Background: a mower's blade motor sits in a round cup that a hand-turned screw raises and lowers by 30 mm. This part closes the cup and is the nut for that screw.

Datum: the cup's mouth and axis, z up.
- Cup: 42 mm outside radius, 39.4 mm inside. Four keys, 6 mm wide, reach to 50 mm radius, each with a pilot hole for a 2.9 mm screw at 47 mm. They slide in 6.3 mm keyways, which this part passes too.
- Screw: right-handed, four starts, 40 mm lead, 36 mm outside and 32 mm root diameter, 30-degree flanks. At the lowest setting its thread spans z 0 to 50; at the highest, z -30 to 20, where its collar must stop the travel.
- The motor's plugs, 11 x 14 mm, pass through.
- Load: 15 N hanging, 45 N in shocks.
- 20,000 a year, in a dry room.

Only the span from z 0 to 20 is filled by the screw at both ends of travel, so the nut must live there. A collar rises from the 2.6 mm cover plate to z 20, and its top meets the screw's collar as the upper stop.

An internal thread normally needs an unscrewing core. With four starts I can avoid it. Each ridge runs only 0.2 turn, 72 of its 90 degrees, so the ridges don't overlap. Two plain cores meet along them and draw straight. The ridges still reach about 1.7 mm into the screw's grooves, ample for 45 N.

The material is PA6-GF30, stiff and hard-wearing. Four ribs brace the collar on the plate. A 4 mm deep ring centres the cap in the cup. Four lugs repeat the outline of the keys, take the screws and run in the same keyways. A 12 x 15 mm window lets the plugs through. Its corner radii are 1 mm, which clear a square-cornered plug by 0.3 mm; 2 mm radii would catch it by 0.1 mm.

The part in CadQuery (millimetres):

```python
"""Cup cap. Z is the cup's axis and points up; the cup's mouth is at z = 165."""

import math
import cadquery as cq

WALL = 2.6  # wall of the inner mouldings
DRAFT = 0.7  # of walls, degrees
COVE = 1.4
SMALL_CLEAR = 3.2
KEY_R = 47
CUP_R = 42
CUP_TOP = 165
NUT_TOP = 185
CUP_KEYS = 4
THREAD_D = 36
THREAD_LEAD = 40
THREAD_STARTS = 4
THREAD_DEPTH = 2
NUT_TURNS = 0.2

KEY_W = 6
KEY_PLAN = [(CUP_R - 1.5, -KEY_W / 2), (KEY_R + KEY_W / 2, 0.1 - KEY_W / 2), (KEY_R + KEY_W / 2, KEY_W / 2 - 0.1), (CUP_R - 1.5, KEY_W / 2)]
CAP_HOLE = (-29.5, 0)


def thread_ridge(start, first, turns, play=0.0):
    """One start of the nut's trapezoidal thread, right-handed, from so many turns past NUT_Z; with no play it is the screw's groove."""
    inner, outer, flank = THREAD_D / 2 - THREAD_DEPTH + 1.4 * play, THREAD_D / 2 + 1, math.tan(math.radians(30))
    half = lambda r: THREAD_LEAD / THREAD_STARTS / 4 + (r - THREAD_D / 2 + THREAD_DEPTH / 2) * flank - play
    z = NUT_Z + first * THREAD_LEAD
    helix = cq.Wire.makeHelix(THREAD_LEAD, THREAD_LEAD * turns, THREAD_D / 2, center=cq.Vector(0, 0, z))
    ridge = (
        cq.Workplane("XZ")
        .polyline([(inner, z - half(inner)), (outer, z - half(outer)), (outer, z + half(outer)), (inner, z + half(inner))])
        .close()
        .sweep(helix, isFrenet=True)
    )
    return ridge.rotate((0, 0, 0), (0, 0, 1), 360 * (first + start / THREAD_STARTS))


NUT_Z = NUT_TOP - 14

top, bore = CUP_TOP + WALL, THREAD_D / 2 + 0.4

cap = (
    cq.Workplane("XZ")
    .polyline([
        (bore + 0.2, CUP_TOP), (CUP_R - 5, CUP_TOP), (CUP_R - 4.9, CUP_TOP - 4), (CUP_R - WALL - 0.5, CUP_TOP - 4), (CUP_R - WALL - 0.15, CUP_TOP),
        (CUP_R, CUP_TOP), (CUP_R - 0.1, top),
        (bore + 3, top), (bore + 2.6, NUT_TOP), (bore + 0.2, NUT_TOP), (bore, NUT_Z + THREAD_LEAD * NUT_TURNS / 2),
    ])
    .close()
    .revolve(360, (0, 0, 0), (0, 1, 0))
    .edges("%CIRCLE")
    .filter(lambda e: abs(e.radius() - (bore + 3)) < 0.01)
    .fillet(COVE)
)

for start in range(THREAD_STARTS):
    cap = cap.union(thread_ridge(start, 0, NUT_TURNS, 0.2))

key_plan = cq.Sketch().polygon(KEY_PLAN + KEY_PLAN[:1]).vertices(">X").fillet(2.8)
key = cq.Workplane(origin=(0, 0, CUP_TOP)).placeSketch(key_plan).extrude(WALL, taper=DRAFT)
rib = (
    cq.Workplane(origin=(29, 0, top))
    .rect(18, 2)
    .workplane(offset=NUT_TOP - 3 - top)
    .center(20.6 - 29, 0)
    .rect(2, 1.6)
    .loft(ruled=True)
)
for k in range(CUP_KEYS):
    turn = 360 * k / CUP_KEYS
    cap = cap.union(key.rotate((0, 0, 0), (0, 0, 1), turn))
    cap = cap.union(rib.rotate((0, 0, 0), (0, 0, 1), turn + 180 / CUP_KEYS))

cap = cap.cut(
    cq.Workplane(origin=(0, 0, CUP_TOP))
    .polarArray(KEY_R, 0, 360, CUP_KEYS)
    .circle(SMALL_CLEAR / 2)
    .extrude(WALL)
)
cap = cap.cut(
    cq.Workplane(origin=(*CAP_HOLE, CUP_TOP))
    .box(12, 15, WALL, centered=(True, True, False))
    .edges("|Z")
    .fillet(1)  # the motor's plugs pass; radii over 1.7 would catch their corners
)

result = cap
```
